Lower housing of a floor station that sucks dust out of a docked robot. It holds a 230 V, 700 W fan and runs unattended. Origin: floor under the middle of its lower front, y toward the robot, in mm.

- Sole posts end at z 94: (±90, −42), (±86, −128), screwed from below.
- Bin stands on z 124. Screws: (±72, −15), (±72, −122), (50.5, −48.5), (50.5, −119.5), (−11, −84), (−56.5, −27.5), (−56.5, −84.5).
- Fan at (30, −84): rubber collar 98 across, z 79 to 89; top z 98 with a foam ring 70/42, 8 high.
- Above it, a filter pad 61 × 10. The bin's foam ring, 74/57 and 6 high, hangs over its edge from z 124.
- Dust pipe, 32 across, at (−66, −56).
- Front: panel 170 wide, z 40 to 104.5, glued in from behind by a flange 173.6 wide and 1.5 thick, from z 37; rubber mouth 76 × 32 at z 33, with a neck 70 × 26 through the wall.
- Rear: snap-in inlet, 27.5 × 20, at x −48, z 56, for a 3 mm wall.
- Indicator lamp, 3 across, front, z 114. Its leads and those of a switch in the bin rise from the fan's room at (0, −16).
- Foam sound pads, 72 long, 64 high and 6 thick, glued inside both flanks, centred at y −84, z 58.
- Within 230 × 210.
- 50,000 yearly.

Mains parts run unattended inside, so the housing is flame-retardant ABS. Its walls are 3 mm, which is what the snap-in inlet needs. One moulding forms the fan's room below and a tray for the bin above, with a 3 mm deck between them at z 105.

The deck works for the fan. A seat under it squeezes the foam ring from 8 to 5.7 mm. Slots in the deck pass the air, and the bars between them bear the filter. A collar round the filter ends 4.4 mm below the bin and presses the bin's 6 mm ring. Three ribs centre the fan by its rubber collar, so it touches no hard plastic there.

The fan's air leaves through 110 holes of 3 mm in each flank, about 1,550 mm² in all, too small for a finger. The sound pads cover all of these holes, so their foam must be open-celled to let the air through. Bosses hang down to the sole's posts and stand up under the bin. The walls taper 0.5°, and slides form front, flanks and inlet.

The part in CadQuery (millimetres):

```python
"""Station base."""

import math
import cadquery as cq

DRAFT, RIB_DRAFT = 1.0, 0.6
COVE = 1.2
PLAY = 0.3
GLUE = 0.1
SIDES = (1, -1)  # right, left
PILOT = 2.05
BOSS = 5.6
STATION_HALF, STATION_BACK, STATION_BROW, STATION_WALL, STATION_DRAFT = 103, -142, 8, 3, 0.5
SOLE_Z = 2
BROW_Z = 105
SEAM_Z = 124
PANEL = (85, 40, 104.5)
MOUTH_SIZE = (76, 32)
MOUTH_Z = 33
LAMP_Z = 114
GRILLE, GRILLE_PITCH, GRILLE_D = (-118, 30, 10, 11), 6.2, 3  # rear column, lowest row, columns, rows
SOLE_SCREWS, SOLE_TOWER_Z = [(90, -42), (-90, -42), (86, -128), (-86, -128)], 94
BIN_CORNERS = [(72, -15), (-72, -15), (72, -122), (-72, -122)]
BIN_RING_R = 41
BIN_SEAL_GAP = 4.4
FAN_AT = (30, -84)
FAN_COLLAR = (98, 10)
FAN_COLLAR_Z = 79
FAN_RIBS = (25, 155, 270)
RISER_AT = (-66, -56)
RISER_D = 32
BAG_DUCT = 39
INLET_AT = (-48, 56)
INLET_CUT = (27.5, 20)


def step_from(point, length, angle):
    return point[0] + length * math.cos(math.radians(angle)), point[1] + length * math.sin(math.radians(angle))


def slope(angle):
    return math.tan(math.radians(angle))


def oblong(width, height, at, r):
    return cq.Sketch().push([at]).rect(width, height).reset().vertices().fillet(r)


def tapered(sketch, start, end, draft=0):
    """The sketch, true to size at start, extruded to end; it narrows on the way by the draft."""
    return cq.Workplane("XY", origin=(0, 0, start)).placeSketch(sketch).extrude(end - start, taper=draft)


def discs(d, start, end, draft, *places):
    """Round pegs, true to size at start; they narrow on the way to end by the draft."""
    return cq.Workplane("XY", origin=(0, 0, start)).pushPoints(places).circle(d / 2).extrude(end - start, taper=draft)


def screw_posts(body, places, foot, top, depth=9, boss=BOSS, pilot=PILOT):
    way = math.copysign(1, top - foot)
    size = 0.3  # chamfer at the mouth of the pilot hole
    return (
        body.union(discs(boss + 2 * abs(top - foot) * slope(RIB_DRAFT), foot, top, RIB_DRAFT, *places))
        .cut(discs(pilot + 0.08, top, top - way * depth, RIB_DRAFT, *places))
        .cut(discs(pilot + 0.08 + 2 * size, top, top - way * (size + 0.1), 45, *places))
    )


STATION_DECK = BROW_Z + STATION_WALL
BIN_SCREWS = BIN_CORNERS + [step_from(FAN_AT, BIN_RING_R, angle) for angle in (60, 180, 300)]
BAG_FACE_X = RISER_AT[0] + BAG_DUCT / 2
BAG_DOCK_SCREWS = [(BAG_FACE_X - 10, RISER_AT[1] + side * 28.5) for side in SIDES]
DECK_LEAD = (0, -16)


def station_lean(z):
    return (z - SOLE_Z) * slope(STATION_DRAFT)


def station_foot(grow=0):
    return oblong(2 * (STATION_HALF + grow), -STATION_BACK + 2 * grow, (0, STATION_BACK / 2), 16 + grow)


def station_head(grow=0):
    grow -= station_lean(BROW_Z)
    return (
        cq.Sketch()
        .push([(0, (STATION_BACK + STATION_BROW) / 2)])
        .rect(2 * (STATION_HALF + grow), STATION_BROW - STATION_BACK + 2 * grow)
        .reset()
        .vertices("<Y")
        .fillet(16 + grow)
        .reset()
        .vertices(">Y")
        .fillet(22 + grow)
    )


def grille():
    back, low, columns, rows = GRILLE
    return [(back + GRILLE_PITCH * (i + j % 2 / 2), low + GRILLE_PITCH * 0.87 * j) for i in range(columns) for j in range(rows)]


FAN_GASKET = (70, 42, 8)

room = tapered(station_foot(-STATION_WALL), SOLE_Z, BROW_Z, STATION_DRAFT)
tray = tapered(station_head(-STATION_WALL), SEAM_Z, STATION_DECK, STATION_DRAFT)
base = (
    tapered(station_foot(), SOLE_Z, BROW_Z, STATION_DRAFT)
    .union(tapered(station_head(), BROW_Z, SEAM_Z, STATION_DRAFT))
    .cut(room)
    .cut(tray)
)

# Bosses and the fan's inlet
base = screw_posts(base, SOLE_SCREWS, BROW_Z, SOLE_TOWER_Z, 11)
base = screw_posts(base, BIN_SCREWS + BAG_DOCK_SCREWS, STATION_DECK, SEAM_Z, 15)
base = base.union(discs(64.4, STATION_DECK, SEAM_Z - BIN_SEAL_GAP, DRAFT, FAN_AT))  # holds the filter, and its edge presses the bin's seal
base = base.cut(discs(59.4, SEAM_Z - BIN_SEAL_GAP, STATION_DECK, DRAFT, FAN_AT))
ceiling = base.faces(cq.selectors.NearestToPointSelector((0, STATION_BACK / 2, BROW_Z)))
roots = ceiling.edges().vals() + base.edges().filter(lambda e: abs(e.Center().z - STATION_DECK) < 0.001).vals()
base = base.newObject(roots).fillet(COVE)

# room for the panel's flange
flange = cq.Workplane("XY", origin=(0, 0, SOLE_Z)).rect(2 * PANEL[0] + 5, 16).extrude(SEAM_Z - SOLE_Z)
base = base.cut(room.intersect(flange))

r = FAN_COLLAR[0] / 2 - 0.4  # three ribs centre the fan by its rubber collar
rib = (
    cq.Workplane("XZ")
    .polyline([
        (r - 0.1, BROW_Z + 1),
        (r + 17, BROW_Z + 1),
        (r + 4.5, FAN_COLLAR_Z - 1),
        (r + 2, FAN_COLLAR_Z - 1),
        (r + 0.15, FAN_COLLAR_Z + 3),
    ])
    .close()
    .extrude(5, both=True)
    .intersect(
        cq.Workplane("XY", origin=(0, 0, BROW_Z + 1))
        .rect(200, 2.2)
        .extrude(FAN_COLLAR_Z - BROW_Z - 2, taper=RIB_DRAFT)
    )
)
rib_limit = tapered(station_foot(-2.5), SOLE_Z, BROW_Z + 1)
for angle in FAN_RIBS:
    base = base.union(rib.rotate((0, 0, 0), (0, 0, 1), angle).translate((*FAN_AT, 0)).intersect(rib_limit))

base = base.union(discs(FAN_GASKET[0] + 2, BROW_Z, BROW_Z - 1.3, 0, FAN_AT))  # seat of the fan's gasket
slots = (
    cq.Workplane("XY", origin=(0, 0, STATION_DECK))
    .pushPoints([(FAN_AT[0] + 8.4 * k, FAN_AT[1]) for k in range(-2, 3)])
    .rect(6.4, 60)
    .extrude(BROW_Z - 2 - STATION_DECK, taper=RIB_DRAFT)
)
base = base.cut(slots.intersect(discs(FAN_GASKET[1], STATION_DECK, BROW_Z - 2, RIB_DRAFT, FAN_AT)))  # its bars bear the filter
base = base.cut(discs(RISER_D + 0.6, BROW_Z, STATION_DECK, 0, RISER_AT))
base = base.cut(discs(9, BROW_Z, STATION_DECK, 0, DECK_LEAD))

# Openings
front = cq.Workplane("XZ", origin=(0, 1, 0))
panel_low, panel_high = PANEL[1] - 0.2, min(PANEL[2] + 0.2, BROW_Z - PLAY)
panel = front.placeSketch(
    oblong(2 * (PANEL[0] + 0.2), panel_high - panel_low, (0, (panel_low + panel_high) / 2), 1)
).extrude(5)
mouth = front.placeSketch(
    oblong(MOUTH_SIZE[0] - 6, MOUTH_SIZE[1] - 6, (0, MOUTH_Z), MOUTH_SIZE[1] / 3 - 3)
).extrude(5)
base = base.cut(panel.union(mouth))

recess_top = MOUTH_Z - MOUTH_SIZE[1] / 2 - 1
ribs = front.pushPoints([(k * MOUTH_SIZE[0] / 4, 0) for k in (-1, 0, 1)]).rect(1.2, 2 * MOUTH_Z).extrude(1.8)
recess = front.center(0, (SOLE_Z + recess_top) / 2).rect(MOUTH_SIZE[0], recess_top - SOLE_Z).extrude(1.8)
base = base.cut(recess.cut(ribs))

lamp = cq.Workplane("XZ", origin=(0, STATION_BROW + 1, LAMP_Z)).circle((3 + GLUE) / 2).extrude(6)
base = base.cut(lamp)
inlet = cq.Workplane("XZ", origin=(0, STATION_BACK + 4, 0)).placeSketch(oblong(*INLET_CUT, INLET_AT, 2)).extrude(5)
base = base.cut(inlet)
for side in SIDES:
    base = base.cut(
        cq.Workplane("YZ", origin=(side * (STATION_HALF + 1), 0, 0))
        .pushPoints(grille())
        .circle(GRILLE_D / 2)
        .extrude(-side * 5)
    )

result = base
```
